- Stiffens the front plate of a welding positioner's tail column where the frame's bearing is bolted on.
- Datum: the shaft's axis, and the inside of the front plate (z = 0). That plate is 7.94 thick; its flat inside is 352 wide.
- Shaft: 66 in diameter here. It carries welding current and must not touch; keep at least 5 of air.
- Bearing: flange 162 square, on an insulating liner 170 square that must lie flat. Four M12 screws at (±65, ±65) reach 17 past the liner.
- Brush gear: four stand-offs at (±105, ±65), each 17 across flats with an M10 stud 15 long.
- Load: 3.2 kN down, across the axis.
- Dry, closed column, 40 °C.
- 60 pieces a year.

An 8 mm column plate is too thin for the bearing's threads, so this piece adds the depth locally. It is laser-cut from 19.05 mm S235 plate, which welds to the column, and faced to 18 mm so that liner and stand-offs share one flat plane.

The 18 mm holds the M12 screws' whole 17 mm and the 15 mm studs, all in through threads. At 40 N m the four bearing screws clamp with 4 × 18.5 = 74 kN; at a friction of 0.13 they hold 9.6 kN, three times the load, so no dowels are needed.

The outline is 250 x 200 mm with 15 mm corners. The width carries the stand-offs out to ±105 mm with metal beyond them, and the height leaves 15 mm above and below the liner for the weld. An 80 mm hole gives the live shaft 7 mm of air all round.

The model, in build123d:

```python
"""Bearing seat."""

from build123d import *

UP = (Align.CENTER, Align.CENTER, Align.MIN)
DOWN = (Align.CENTER, Align.CENTER, Align.MAX)


def grid(xs, ys):
    return [(x, y) for y in ys for x in xs]


def corners(x, y, up=0):
    return grid((-x, x), (up - y, up + y))


SHAFT_WAY = 80  # round the tail shaft
BEARING_SEAT = (250, 200, 15)
BEARING_SEAT_T = 18
TB_E = 130
BEARING_SCREWS = corners(TB_E / 2, TB_E / 2)
PILLAR_STUD = 10
PILLARS = corners(105, 65)


def holes(points, z, d, depth):
    """Holes that go down from the height z, or up if the depth is negative."""
    with Locations(*[(x, y, z) for x, y in points]):
        Cylinder(d / 2, abs(depth), align=DOWN if depth > 0 else UP, mode=Mode.SUBTRACT)


def outline(size, *middles, plane=Plane.XY):
    """Rounded rectangles (width, height, radius) about the given middles."""
    with BuildSketch(plane) as shape:
        with Locations(*(middles or [(0, 0)])):
            RectangleRounded(*size)
    return shape.sketch


CENTRE = [(0, 0)]

with BuildPart() as seat:
    extrude(outline(BEARING_SEAT), BEARING_SEAT_T)
    holes(CENTRE, BEARING_SEAT_T, SHAFT_WAY, BEARING_SEAT_T)
    holes(BEARING_SCREWS, BEARING_SEAT_T, 12, BEARING_SEAT_T)
    holes(PILLARS, BEARING_SEAT_T, PILLAR_STUD, BEARING_SEAT_T)

result = seat.part
```
